- Outer cover for the rear of a round robot base. Heights run from the panel's bottom edge; radii from the robot's axis.
- Covers 116° at outer radius 253 mm, up to 235 mm. Side covers meet it there with 0.6 mm gaps.
- Steel plates inside reach radius 249.5 mm.
- On each seam, a separate cover 26.8 × 148.8 mm with round ends is centred at 133 mm, with a 0.6 mm gap all round.
- Supports: four curved pads at radius 249.95 mm, 22 mm tall, reaching 42 mm from the seams. Centres at 86.5 and 154.5 mm on the left, 111.5 and 179.5 mm on the right.
- On the centreline: charging block 100 × 50 mm from 57 mm up; beacon 36 × 20 mm at 124 mm; ultrasonic sensor surround 51.4 × 26.4 mm, round-ended, at 163 mm.
- At 16° each side, 187 mm up: fittings with 22 mm threads.
- Wiped with disinfectant. 150 a year.

Every interface lies on one cylinder, so the panel can start as a flat sheet. I bend an oversize blank of 3 mm ABS hot to an inner radius of 250 mm, rout the outline and all openings while it is clamped to the former, and paint it. That needs a simple former with a guide for the router, and no mould. Nothing is cut to size before bending: extruded sheet shrinks when it is heated through, and 1% is already 5 mm over the panel's 510 mm of arc, against seam gaps of 0.6 mm. The inner face clears the steel plates by 0.5 mm.

The openings follow their fittings:
- The charging block gets 1 mm all round.
- The beacon window is 38 × 22 mm.
- The sensor slot is 52 × 27 mm, for 0.3 mm a side.
- The two round holes are 22.6 mm for 22 mm threads.

The narrowest strip, between charging block and beacon, is 5 mm high and needs care in handling.

Each upright edge has half of the 28 × 150 mm seam opening cut into it, 14 mm deep. That leaves about 28 mm of each support pad under the panel for adhesive, so no screw shows on its face.

The model, in build123d:

```python
"""Rear panel."""

import math
from build123d import *

SKIN_R = 253
WALL = 3
SEAM = 0.6
INNER_R = SKIN_R - WALL
SKIRT_Z, BASE_TOP = 48, 283
BASE_H = BASE_TOP - SKIRT_Z
SEAM_ANGLE = 58
OVAL_W, OVAL_H, OVAL_Z = 28, 150, 181
SONAR_W = 52
SONAR_H = 27
SONAR_Z = 211
DOCK_W = 100
DOCK_H = 50
BEACON_W, BEACON_H, BEACON_UP = 36, 20, 17
PORT_ANGLE, PORT_Z, PORT_D = 16, 235, 22  # charging socket and isolator switch, with 22 mm threads
PLATE_Z = 100
PLATE_T = 5
PLATE_TOP = PLATE_Z + PLATE_T
CUT = Mode.SUBTRACT


def curved_wall(r0, r1, z0, z1, angle, mode=Mode.ADD):
    """A piece of a cylinder's wall that reaches that angle to each side of +x."""
    with BuildSketch(Plane.XZ.rotated((0, 0, -angle))) as section:
        Polygon((r0, z0), (r1, z0), (r1, z1), (r0, z1), align=None)
    revolve(section.sketch, Axis.Z, 2 * angle, mode=mode)


def facing(angle):
    """A sketch plane through the robot's axis that looks along that angle, with z up."""
    return Plane.YZ.rotated((0, 0, angle))


def window(angle, z, w, h, r=None, mode=CUT):
    """An opening through the covers at that angle, with round ends unless a corner radius is given."""
    with BuildSketch(facing(angle)) as outline:
        with Locations((0, z)):
            if r:
                RectangleRounded(w, h, r)
            elif w == h:
                Circle(w / 2)
            else:
                SlotOverall(max(w, h), min(w, h), rotation=90 * (h > w))
    extrude(outline.sketch, SKIN_R + 5, mode=mode)


def base_panel(half_angle):
    curved_wall(INNER_R, SKIN_R, 0, BASE_H, half_angle - math.degrees(SEAM / 2 / SKIN_R))
    for side in (1, -1):
        window(side * half_angle, OVAL_Z - SKIRT_Z, OVAL_W, OVAL_H)


with BuildPart() as part:
    base_panel(SEAM_ANGLE)
    dock = PLATE_TOP - SKIRT_Z
    curved_wall(INNER_R - 1, SKIN_R + 1, dock - 1, dock + DOCK_H + 1, math.degrees(math.asin((DOCK_W / 2 + 1) / INNER_R)), CUT)
    window(0, dock + DOCK_H + BEACON_UP, BEACON_W + 2, BEACON_H + 2, 4)
    window(0, SONAR_Z - SKIRT_Z, SONAR_W, SONAR_H)
    for side in (1, -1):
        window(side * PORT_ANGLE, PORT_Z - SKIRT_Z, PORT_D + 0.6, PORT_D + 0.6)

result = part.part
```
